- Job: the fixed pivot on which a wall crane's bracket turns, and the piece that takes the hinge's shear.
- Datum: the lower outer face of the wall fixture. Its two legs are 10 mm thick, with reamed 20 mm holes and outer faces 105 apart.
- The legs may be drawn together by 0.5, no more.
- An M12 bolt, tightened to 50 N m, runs through the middle, with a plain washer outside each leg.
- Between the legs run two bronze bushes, bore 20 and length 20, their centres about 18 from the middle of the nearest leg.
- Load: 5.4 kN sideways in normal use, shared by the bushes. A hard push at the end of swing can add 12 kN.
- It is fitted overhead, through holes that may not quite line up.
- Greased, slow swinging; 600 a year.

A length of 104.5 lets the bolt close the legs by 0.5 and then clamp the sleeve solid, so it stays still and the bushes turn on it. The outside is turned and then ground to 19.85, a running fit in the 20 mm bushes that still slides through the legs. The 12.5 bore passes the bolt.

That leaves 187 mm² of section. In double shear 5.4 kN gives 14 MPa. Bending is the harder case: with the end-of-swing push, 17.4 kN in all, it reaches 8700 × 18 / 647 = 242 MPa, before adding the clamping stress. Mild steel yields at 235, so the bar is 42CrMo4.

Both ends taper from 17.85 to full size over 3 mm. The taper finds the second leg's hole and draws it into line, and the sleeve can go in either way up.

CAD program (FreeCAD, mm):

```python
"""Pivot sleeve."""

import FreeCAD as App
import Part
from FreeCAD import Vector

LEAD, LEAD_L = 1, 1.5  # half the taper at each end, on the diameter and along it
CHANNEL_H = 105
SLEEVE_D = 19.85
SLEEVE_BORE = 12.5
PINCH = 0.5  # the bolt springs the legs in by this much, then its washers clamp the sleeve
SLEEVE_L = CHANNEL_H - PINCH
SLEEVE_END = [(SLEEVE_D - 2 * LEAD, 0), (SLEEVE_D, 2 * LEAD_L)]


def revolved(outline):
    points = [Vector(d / 2, 0, z) for d, z in outline]
    profile = Part.Face(Part.makePolygon(points + points[:1]))
    return profile.revolve(Vector(0, 0, 0), Vector(0, 0, 1), 360)


far_end = [(d, SLEEVE_L - z) for d, z in reversed(SLEEVE_END)]

result = revolved([(SLEEVE_BORE, 0), *SLEEVE_END, *far_end, (SLEEVE_BORE, SLEEVE_L)])
Part.show(result)
```
